Please design the catch of a robot joint's brake. It sits loose on a Ø24 motor shaft, clamped between two friction rings of Ø35 outside, and turns with the shaft at up to 3,030 rpm. When power fails, a round pin rises into its path, and it must stop dead while the shaft slips on at 1.9 Nm.

The pin's centre is 46 mm from the axis. Its hard head is Ø11, with a straight side 2.3 mm high. A Ø2 push rod stands above the pin's centre, always in place, and must never be touched.

The shaft may turn at most half a turn before the catch. Nothing else cushions the blow, so the part must absorb its own energy, time after time. It runs dry, inside a closed case. Quantity: 9,000 a year.

Half a turn allows two spokes, the fewest that also balance. The part is blanked from 1.2 mm spring steel and hardened: thin, to store little energy, and springy, to take that energy up. I estimate 0.18 J at full speed and a blow of about 950 N, still to be tested.

The spokes end 44.3 mm from the axis, 0.7 mm short of the push rod. That is inside the pin's centre, so a straight-sided spoke would strike with its corner. The last 2 mm therefore narrow at 25° a side. The round head then touches where its own surface has that slope, at 46 × cos 7.6° − 5.5 × sin 25° = 43.3 mm along the spoke, on the flat flank; 7.6° is the angle between spoke and pin at that moment.

Each spoke widens from 3.2 mm at the neck toward the hub, which it joins in 12 mm radii, so the bending spreads along it. A drop-shaped window takes weight out of the wide part. The hub is a Ø35 disc that matches the friction rings.

CAD program (CadQuery, mm):

```python
"""Large brake star."""

import math
import cadquery as cq

STAR = 1.2
SPOKES = 2
SPOKE_TIP, SPOKE_CLEAR = 1.2, 0.7  # width of a spoke's tip, and its gap to the plunger
PLUNGER_D = 2


class Module:
    """One size of joint. Its origin is where its own axis (z, toward the cap) crosses the axis of its side port (x)."""

    def __init__(self, bearing, clutch_r, spoke, spoke_window, pin_r):
        self.clutch_r = clutch_r
        self.spoke = spoke
        self.spoke_window = spoke_window
        self.pin_r = pin_r
        self.shaft_d = bearing[0] - 1


LARGE = Module(bearing=(25, 37, 7), clutch_r=17.5, spoke=(13.2, 3.2, 25, 12), spoke_window=((20.8, 3), (28, 0.9)), pin_r=46)


def spoke_window(near, far):
    """A drop between two round ends."""
    lean = math.asin((near[1] - far[1]) / (far[0] - near[0]))
    side = [(x + r * math.sin(lean), r * math.cos(lean)) for x, r in (far, near)]
    return (
        cq.Workplane("XY")
        .moveTo(*side[0])
        .threePointArc((far[0] + far[1], 0), (side[0][0], -side[0][1]))
        .lineTo(side[1][0], -side[1][1])
        .threePointArc((near[0] - near[1], 0), side[1])
        .close()
        .extrude(STAR)
    )


j = LARGE

tip, (root, neck, flank, blend) = j.pin_r - PLUNGER_D / 2 - SPOKE_CLEAR, j.spoke
side = [(tip, SPOKE_TIP / 2), (tip - (neck - SPOKE_TIP) / 2 / math.tan(math.radians(flank)), neck / 2), (j.shaft_d / 2, root / 2)]
spoke = cq.Workplane("XY").polyline(side + [(x, -y) for x, y in side[::-1]]).close().extrude(STAR)
window = spoke_window(*j.spoke_window)

piece = cq.Workplane("XY").circle(j.clutch_r).extrude(STAR)
for k in range(SPOKES):
    piece = piece.union(spoke.rotate((0, 0, 0), (0, 0, 1), k * 360 / SPOKES))

piece = piece.edges("|Z").filter(lambda e: math.hypot(e.Center().x, e.Center().y) < j.clutch_r + 1).fillet(blend)
piece = piece.edges("|Z").filter(lambda e: math.hypot(e.Center().x, e.Center().y) > tip).fillet(SPOKE_TIP / 2)

piece = piece.cut(cq.Workplane("XY").circle(j.shaft_d / 2 + 0.1).extrude(STAR))
for k in range(SPOKES):
    piece = piece.cut(window.rotate((0, 0, 0), (0, 0, 1), k * 360 / SPOKES))

result = piece
```
